The front flap of a control bay is hinged along its bottom edge and opens forward to lie level. A stay at each side must stop it there and carry it.

- Positions from the flap's hinge axis, with the flap shut: the pivot on the flap is 2.5 mm behind and 200 mm above; the pivot on the frame is 38 mm behind and 200 mm above.
- Both pivots are shoulder screws, 7 mm in diameter and 3 mm long under an 11 mm head.
- The flap swings 90 degrees and must stop there. Shut, it has to press freely on its foam seal.
- Someone may lean on the open flap. In the worst case one stay takes the pull alone: 950 N.
- A third stay, oil damped, lowers the flap, so that it doesn't drop onto these two.
- With the flap shut, 340 mm are free behind the flap's pivot.
- It is worked by hand, indoors, at 5 to 40 C, and rubs on its pivots each time.
- 400 a year, two in each product.

The distance between the pivots grows from 35.5 mm shut to 309.3 mm open, the root of 238 squared plus 197.5 squared. A flat bar with an eye for the flap's pivot and a long slot for the frame's covers this in one piece, and the end of the slot is the stop.

The bar is 329 mm long. Shut, it reaches 319 mm behind the flap's pivot, inside the 340 mm. The slot begins 7 mm before the shut position, so it never keeps the flap off its seal.

Eye and slot are 7.3 mm wide for the 7 mm shoulders. At 2.5 mm thick, the stay has 0.5 mm of play under the screw heads and turns freely.

The bar is 20 mm wide, which leaves 12.7 mm of steel beside the slot. 950 N on 12.7 x 2.5 mm is 30 MPa.

It is laser cut from 304 sheet and passivated. A painted stay would be rubbed bare along the slot.

CAD program (build123d, mm):

```python
"""Flap side stay. On an arm of 130, a lean of 400 N on the open flap's edge and the flap's own weight pull on each with 500 N, or on one with 950 N: 30 MPa."""

from build123d import *

STAND_H = 470
SHEET = 2.5  # thickness and inside bend radius of boxes and doors
CABINET_BOLT_X = 510
NUT_BAR_W = 30
DOOR_FACE = -38
FLAP_SWING = 90
HINGE_IN, HINGE_Y = 9, -18  # the pin, from the outer edge and from the boxes' front
HINGE_PLAY = 0.3
PIVOT_D = 7
PIVOT_L = 3
STAY_W, STAY_T = 20, 2.5
FLAP_PIN = Vector(160, HINGE_Y, STAND_H + HINGE_IN)  # in the plane of the oil-damped stay, which lowers the flap
STAY_LUG_H = 20
STAY_ON_FLAP = Vector(FLAP_PIN.X, DOOR_FACE + SHEET + STAY_LUG_H, FLAP_PIN.Z + 110)
SIDE_STAY_X = CABINET_BOLT_X - NUT_BAR_W / 2 - PIVOT_L / 2  # the frame's pivots are screwed into bars that hang from the bay's roof
SIDE_STAY_EYE, SIDE_STAY_PIN = (Vector(SIDE_STAY_X, y, FLAP_PIN.Z + 200) for y in (STAY_ON_FLAP.Y, 20))
SIDE_STAY_LS = [(FLAP_PIN + (SIDE_STAY_EYE - FLAP_PIN).rotate(Axis.X, swing) - SIDE_STAY_PIN).length for swing in (0, FLAP_SWING)]


def slotted_stay(shut, opened):
    """The end of its slot is the stop."""
    first, last, eye = shut - PIVOT_D, opened - HINGE_PLAY / 2, PIVOT_D + HINGE_PLAY
    with BuildPart() as stay:
        with BuildSketch():
            SlotCenterPoint((opened / 2, 0), (0, 0), STAY_W)
            SlotCenterPoint(((first + last) / 2, 0), (last, 0), eye, mode=Mode.SUBTRACT)
            Circle(eye / 2, mode=Mode.SUBTRACT)
        extrude(amount=STAY_T)
    return stay.part


result = slotted_stay(*SIDE_STAY_LS)
```
